The lead of a hobby servo leaves through the end wall of its plastic case. Something has to close the gap against dust and spare the lead a sharp bend.

- Lead: three cores of 1.7 mm side by side, joined by a web 0.8 mm thick.
- Wall: 1.05 mm thick, with a notch 7 x 3.4 mm, corners rounded to 0.8 mm, centred on the lead. A seam between two case parts crosses the notch, so the piece can be laid in before the case is closed.
- Room behind the wall: 8.8 mm wide, 2 mm deep; its floor lies 2.1 mm below the lead's middle.
- It should grip the lead once the case is shut, and must not slip out of the wall either way.
- Greasy fingers, indoor temperatures.
- 300,000 a year.

Since the case closes around the notch, the closing can do the gripping. The neck is 0.17 mm larger than the notch all round, so the two case parts press the rubber onto the lead and seal the gap without glue. How hard the lead can then be pulled has to be tested.

A 1 mm flange inside and the wider nose outside, both 8.6 x 4.2 mm at the wall, keep it from slipping either way. The nose runs out 4 mm and tapers to 6.8 x 3.4 mm; it becomes softer toward its tip, which spreads the lead's bend.

The slot follows the three cores and their web, so no gap is left between them. Nitrile rubber withstands grease. The piece is pressed in a mould parted on the lead's middle plane, and a slide forms the slot.

The model, in CadQuery:

```python
"""Grommet, drawn in its place in the case.

y runs out along the lead from the middle of the case, z up from the case's underside.
The wall's outer face lies at y = LENGTH / 2, the lead's middle at z = LEAD_Z.
"""

import cadquery as cq

LENGTH = 40.8
WALL = 1.05
CORE_D, LEAD_Z = 1.7, 3.2
NECK, GROMMET_FLANGE, GROMMET_TIP = (7, 3.4), (8.6, 4.2), (6.8, 3.4)  # width, height
GROMMET_INSIDE, GROMMET_NOSE, LEAD_WEB = 1, 4, 0.8
SQUEEZE = 0.17  # case and bottom cover press the grommet's neck in by this much all round, onto the lead


def across_lead(y):
    """A workplane across the lead at y, centred on the lead and facing into the case."""
    return cq.Workplane("XZ", origin=(0, y, LEAD_Z))


def lead_section(size, radius):
    """A rounded section across the lead."""
    return cq.Sketch().rect(*size).vertices().fillet(radius).reset()


def lead_slot():
    """The section of the flat lead: three cores and the web between them."""
    return (
        cq.Sketch()
        .rect(2 * CORE_D, LEAD_WEB)
        .push([(-CORE_D, 0), (0, 0), (CORE_D, 0)])
        .circle(CORE_D / 2)
        .reset()
        .clean()
    )


end = LENGTH / 2
inside = (
    across_lead(end - WALL - 0.02)
    .placeSketch(lead_section(GROMMET_FLANGE, 0.8))
    .extrude(GROMMET_INSIDE)
)
neck = (
    across_lead(end)
    .placeSketch(lead_section([side + 2 * SQUEEZE for side in NECK], 0.8 + SQUEEZE))
    .extrude(WALL + 0.5)
)
nose = (
    across_lead(end)
    .placeSketch(
        lead_section(GROMMET_FLANGE, 1.2),
        lead_section(GROMMET_TIP, 1.2).moved(cq.Location(cq.Vector(0, 0, -GROMMET_NOSE))),
    )
    .loft()
)
slot = across_lead(end).placeSketch(lead_slot()).extrude(GROMMET_NOSE, both=True)

result = inside.union(neck).union(nose).cut(slot)
```
